- A camera ball under a drone tilts between two arms. A motor carries it on one side; this part carries it on the other.
- Datum: the ball's flat side, x = 0, outward positive.
- Ball: nylon wall 3 mm thick with a 10 mm hole on the tilt axis. The camera sits close behind it, so nothing may stand through.
- Bearing: 6802 (15 x 24 x 5) in the arm, from x = 3 to 8. Its inner ring is 17.9 mm across at the face.
- The ball weighs about 1 kg. At 3.8 g this side takes about 20 N.
- Tilt range 120°, slow. Outdoors.
- 40 a year.

At 20 N strength doesn't matter. Fit does. Nylon would creep out of a press fit in the bearing, so the stub is a separate piece turned from aluminium bar, 10.8 mm long in all.

Its journal is 15 mm across to a k5 fit and 5 mm long, just the bearing's width. Next comes a collar, 3 mm thick, which sets the bearing's distance from the ball. It is 17.5 mm across, so it touches the inner ring only and can't rub on the seal or outer ring.

The spigot is 9.84 mm in the 10 mm hole, which leaves room for adhesive, and 2.8 mm long, so it ends inside the wall. The collar's face adds about 160 mm² of bond and keeps the axle square to the ball. Small chamfers lead both ends in.

The part in CadQuery (millimetres):

```python
"""Tilt axle."""

import cadquery as cq

BALL_HALF = 60
SMALL_BEARING = (15, 24, 5, 17.9)


def turned(profile):
    """A body of revolution about z, from its corners (radius, z)."""
    return cq.Workplane("XZ").polyline(profile).close().revolve(360, (0, 0), (0, 1))


TRUNNION_X = BALL_HALF + 3
AXLE_SPIGOT, AXLE_COLLAR = (10, 2.8), (SMALL_BEARING[3] - 0.4, TRUNNION_X - BALL_HALF)  # diameter, length
AXLE_END, AXLE_R, SPIGOT_R = AXLE_COLLAR[1] + SMALL_BEARING[2], SMALL_BEARING[0] / 2 + 0.003, AXLE_SPIGOT[0] / 2 - 0.08  # the journal is 15 k5
AXLE_OUT = [(AXLE_R - 0.4, AXLE_END), (AXLE_R, AXLE_END - 0.4), (AXLE_R, AXLE_COLLAR[1]), (AXLE_COLLAR[0] / 2, AXLE_COLLAR[1])]
AXLE_IN = [(SPIGOT_R - 0.4, -AXLE_SPIGOT[1]), (SPIGOT_R, 0.4 - AXLE_SPIGOT[1]), (SPIGOT_R, 0), (AXLE_COLLAR[0] / 2, 0)]


def make_tilt_axle():
    """A stub that is bonded into the ball's right wall. Its z is the brief's x: 0 at the ball's flat side, outward positive."""
    return turned([(0, -AXLE_SPIGOT[1]), *AXLE_IN, *AXLE_OUT[::-1], (0, AXLE_END)])


result = make_tilt_axle()
```
